- Magnetic core for the rotor of a two-pole, three-phase cage motor on 50 Hz.
- Stator: 34 mm bore, 50 mm long, 12 slots. The air gap is 0.25 mm.
- Shaft: 12.02 mm seat, with a 13.5 mm collar against one end of the core.
- Cage: its bars are die cast through the core and joined at each end by a ring, 15 mm inside and 32.8 outside.
- Duty: 0.27 Nm at 2,720 rpm and 0.7 Nm at a start, in both directions. It must start from any position.
- It runs in warm oil.
- We need 3,000 a year.

The field alternates in the rotor, so the core is a stack of 100 insulated sheets, 0.5 mm thick, which keeps eddy currents small. They are stamped from M400-50A and interlocked.

I choose 17 slots. They share no factor with the stator's 12, so no more than one pair of teeth can line up at a time. The stack is also twisted by 20°, nearly one slot pitch of 360 / 17 = 21.2°, so that the rotor doesn't stick in one position at a start.

The teeth are parallel-sided, about 2.1 mm wide, and carry the flux evenly along their length. The slots end 0.8 mm below the surface. This closed bridge keeps the molten metal in and is still wider than one and a half sheets, which the punch needs. Inside the slots, 4 mm of iron is left round the bore.

Casting comes before the last cut: the 33.5 mm outside and the 12 mm bore are ground afterwards, for the air gap and the shrink fit.

The part in build123d (millimetres):

```python
"""Rotor core."""

from math import pi, tan
from build123d import *

STATOR_BORE = 34
STACK = 50
AIR_GAP = 0.25
BARS = 17
ROTOR_TOOTH = 2.1
BAR_FOOT = 10
BAR_TOP = 15.9
BAR_R = 0.7
SKEW = 20
ROTOR_D = STATOR_BORE - 2 * AIR_GAP
ROTOR_BORE = 12
UP = (Align.CENTER, Align.CENTER, Align.MIN)


def make_bars():  # between parallel-sided teeth
    side = [(x, x * tan(pi / BARS) - ROTOR_TOOTH / 2) for x in (BAR_FOOT, BAR_TOP)]
    with BuildSketch() as slot:
        Polygon(*[(x, -y) for x, y in side], *side[::-1], align=None)
        fillet(slot.vertices(), BAR_R)
    bar = Solid.extrude_linear_with_rotation(slot.face(), (0, 0, 0), (0, 0, STACK), SKEW)
    return [bar.rotate(Axis.Z, 360 * k / BARS) for k in range(BARS)]


stock = 0

with BuildPart() as core:
    Cylinder((ROTOR_D + stock) / 2, STACK, align=UP)
    Hole((ROTOR_BORE - stock) / 2)
    add(make_bars(), mode=Mode.SUBTRACT)

result = core.part
```
